The electronics of a prosthetic knee lie in its calf, and this part closes them against rain and sun while completing the calf's curve. The datum is the lower of two M3 countersunk cover screws; the upper one is 77.5 mm above it and 8.5 mm further out. The opening runs 5 mm past both screws. It is 40 mm wide from 4.5 to 72.5 mm above the datum, and narrows from there to 14 mm at its lower end and 18 mm at its upper end. Inside, the electronics tray has a rim 1.9 mm wide with a foam gasket 1.5 mm thick, which seals when squeezed to 1 mm. The rim is 39.4 mm wide outside and runs from 4.1 to 73.4 mm above the datum. At each screw a tab of the tray, 1.5 mm thick, lies between the cover and a lug of the frame; the rim starts level with the lower tab's face and rises outward at 7.2 degrees. A charging socket sits 67 mm above the datum, behind a rubber flap 12 mm wide whose anchor is 9 mm to the left. A beeper sits 17.3 mm up and 11.7 mm to the right, under a 6 mm waterproof membrane. The yearly need is 300.

Sun, rain and a curved outside point to a moulding in ASA, which weathers well. The outside continues the calf's surface, and a 0.3 mm gap all round lets the cover drop into the opening. The wall is 2 mm, but 1.5 mm under the membrane, 1 mm under the nail scoop and 0.8 mm round the screw heads, or 0.7 mm where the upper head comes nearest to the flap's recess.

Inside, a lip follows the tray's rim and stops 1 mm above it, so the gasket is squeezed by a third when the screws are home. Both screws pass through bosses with countersunk seats, outside the sealed ring.

The flap lies in a recess of its own shape, with a 9 mm port and a 3 mm anchor hole. A scoop 1 mm deep lets a fingernail under its end. The membrane has a shallow round seat over a 3 mm sound hole. The lip has 0.6 degrees of draft, and the mould parts along the cover's edge.

CAD program (CadQuery, mm):

```python
"""Rear cover, in the sloping plane of the electronics: seen from behind, x points right, y up and z outward.

The lower screw, the datum, enters the frame at (0, -32.5, 12.5).
"""

import math
import cadquery as cq

SIDES = (1, -1)


def sin(degrees):
    return math.sin(math.radians(degrees))


def cos(degrees):
    return math.cos(math.radians(degrees))


def tan(degrees):
    return math.tan(math.radians(degrees))


FRAME_ROWS = [(261, 21, -23, 21, 0, 2.1, 2.1), (289, 23.5, -27, 24, 0, 2.2, 2.3), (317, 26, -30, 29.5, 0, 2.4, 2.6),
              (345, 29, -34, 38, 3, 2.5, 3), (373, 31.5, -38, 46, 5, 2.6, 3.3), (401, 34.5, -40, 51, 7, 2.7, 4.2),
              (429, 36, -42, 53, 7, 2.7, 4.8), (457, 35, -44, 51, 3, 2.7, 3.7), (485, 32.5, -46, 45, -5, 2.7, 3.4),
              (513, 31, -50, 38, -12, 2.7, 3), (541, 31, -51, 36, -13, 2.7, 3), (569, 30.5, -50, 36, -13, 2.7, 3)]
BAY_SLOPE = 10
BAY = cq.Plane(origin=(0, 15.3, 357), xDir=(-1, 0, 0), normal=(0, cos(BAY_SLOPE), -sin(BAY_SLOPE)))
WINDOW_HALF = 20
WINDOW = [(s * x, y) for s in SIDES for x, y in [(7, -37.5), (WINDOW_HALF, -28), (WINDOW_HALF, 40), (9, 50)][::s]]
WINDOW_ROUND = 5
LUGS = [(0, -32.5, 12.5), (0, 45, 21)]  # where the two cover screws enter the frame's lugs; their heads lie further out
LUG_REACH = 3.8
TRAY_RIM = 1.9
TAB_THICK = 1.5
CASE_DRAFT = 0.6
JACK_Y = 34.5
COVER_WALL, COVER_GAP, COVER_SCREW_RISE = 2, 0.3, 5
RIM_SLOPE = 7.2
GASKET_GAP = 1
RIM_Z = LUGS[0][2] + TAB_THICK
HATCH_LOW, HATCH_HIGH = LUGS[0][1] + LUG_REACH, LUGS[1][1] - LUG_REACH
FLAP_Z = 26.2
FLAP_ANCHOR = -9
FLAP_WIDTH = 12
PORT_D = 9
NAIL_SCOOP = (13, 7, 1)
BEEPER, VENT_Z, VENT_D, SOUND_HOLE = (11.7, -15.2), 20.8, 6, 3  # a waterproof membrane lets the sound out


def section(row, wall=0):
    """A level oval, drawn in by the wall."""
    z, half, front, back, widest, full_front, full_back = row
    points = []
    for angle in range(0, 360, 15):
        reach, n = (back - widest - wall, full_back) if angle < 180 else (widest - front - wall, full_front)
        k = (abs(cos(angle)) ** n + abs(sin(angle)) ** n) ** (-1 / n)
        points.append(cq.Vector((half - wall) * k * cos(angle), widest + reach * k * sin(angle), z))
    spline = cq.Edge.makeSpline(points, periodic=True, parameters=list(range(len(points) + 1)))
    return cq.Wire.assembleEdges([spline])


def frame(wall=0):
    """The frame's filled shape, seen in the bay's plane."""
    solid = cq.Solid.makeLoft([section(row, wall) for row in FRAME_ROWS])
    return cq.Workplane(obj=solid.moved(cq.Location(BAY).inverse))


def turned(profile):
    """A turned piece from the (radius, height) corners of its half section."""
    return cq.Workplane("XZ").polyline(profile).close().revolve(360, (0, 0, 0), (0, 1, 0))


def cylinder(x, y, z, d, height):
    return cq.Workplane("XY", origin=(x, y, z)).circle(d / 2).extrude(height)


def flap_slot(z, width):
    return (
        cq.Workplane("XY", origin=(FLAP_ANCHOR / 2, JACK_Y, z))
        .slot2D(width - FLAP_ANCHOR, width)
        .extrude(10)
    )


def case_block(inset, taper):
    """The way through the window, between its two lugs."""
    inset += COVER_GAP
    plan = (
        cq.Sketch()
        .rect(2 * (WINDOW_HALF - inset), HATCH_HIGH - HATCH_LOW - 2 * inset)
        .vertices()
        .fillet(4.2 - inset)
    )
    return (
        cq.Workplane("XY", origin=(0, (HATCH_LOW + HATCH_HIGH) / 2, RIM_Z))
        .placeSketch(plan)
        .extrude(20, taper=taper)
    )


def cover_outside():
    """The cover with its hollow filled, down to the lower lug."""
    scoop = (
        cq.Workplane("XY", origin=(FLAP_WIDTH / 2, JACK_Y, FLAP_Z - NAIL_SCOOP[2]))
        .box(NAIL_SCOOP[0] - FLAP_WIDTH / 2, NAIL_SCOOP[1], 10, centered=(False, True, False))
        .edges("|Z")
        .fillet(0.8)
    )
    cover = (
        cq.Workplane("XY", origin=(0, 0, LUGS[0][2]))
        .polyline(WINDOW)
        .close()
        .offset2D(-WINDOW_ROUND)
        .offset2D(WINDOW_ROUND - COVER_GAP)  # rounds the corners
        .extrude(20, taper=CASE_DRAFT)
        .intersect(frame())
        .cut(flap_slot(FLAP_Z, FLAP_WIDTH + 0.6))
        .cut(scoop)
        .cut(cylinder(*BEEPER, VENT_Z, VENT_D + 0.6, 5))
    )
    screw_head = turned([(0, -1.66), (1.7, -1.66), (3.5, 0.14), (3.6, 6), (0, 6)])
    for x, y, z in LUGS:
        cover = cover.cut(screw_head.translate((x, y, z + COVER_SCREW_RISE)))
    return cover


lip = case_block(0, -CASE_DRAFT).cut(case_block(TRAY_RIM, CASE_DRAFT))

lip_low = RIM_Z + GASKET_GAP / cos(RIM_SLOPE)
lip_high = lip_low + (HATCH_HIGH - HATCH_LOW) * tan(RIM_SLOPE)
under_lip = (
    cq.Workplane("YZ")
    .polyline([(HATCH_LOW, 0), (HATCH_HIGH, 0), (HATCH_HIGH, lip_high), (HATCH_LOW, lip_low)])
    .close()
    .extrude(30, both=True)
)

room = frame(COVER_WALL)
screw_post = turned([(0, 0), (4.2, 0), (4.4, 10), (0, 10)])
for x, y, z in LUGS:
    room = room.cut(screw_post.translate((x, y, z + TAB_THICK)))
flap_seat = flap_slot(FLAP_Z - 2, FLAP_WIDTH + 4).union(
    cq.Workplane("XY", origin=(0, JACK_Y, FLAP_Z - 2)).rect(2 * WINDOW_HALF, NAIL_SCOOP[1] + 3).extrude(10)
)
room = (
    room.cut(flap_seat)
    .cut(cylinder(*BEEPER, VENT_Z - TAB_THICK, VENT_D + 3, 10))
    .cut(lip)
)

part = (
    cover_outside()
    .cut(room)
    .cut(under_lip)
    .cut(cylinder(0, JACK_Y, FLAP_Z, PORT_D, -5))
    .cut(cylinder(FLAP_ANCHOR, JACK_Y, FLAP_Z, 3, -5))
    .cut(cylinder(*BEEPER, VENT_Z, SOUND_HOLE, -5))
)
for lug in LUGS:
    part = part.cut(cylinder(*lug, 3.4, COVER_SCREW_RISE))

result = part
```
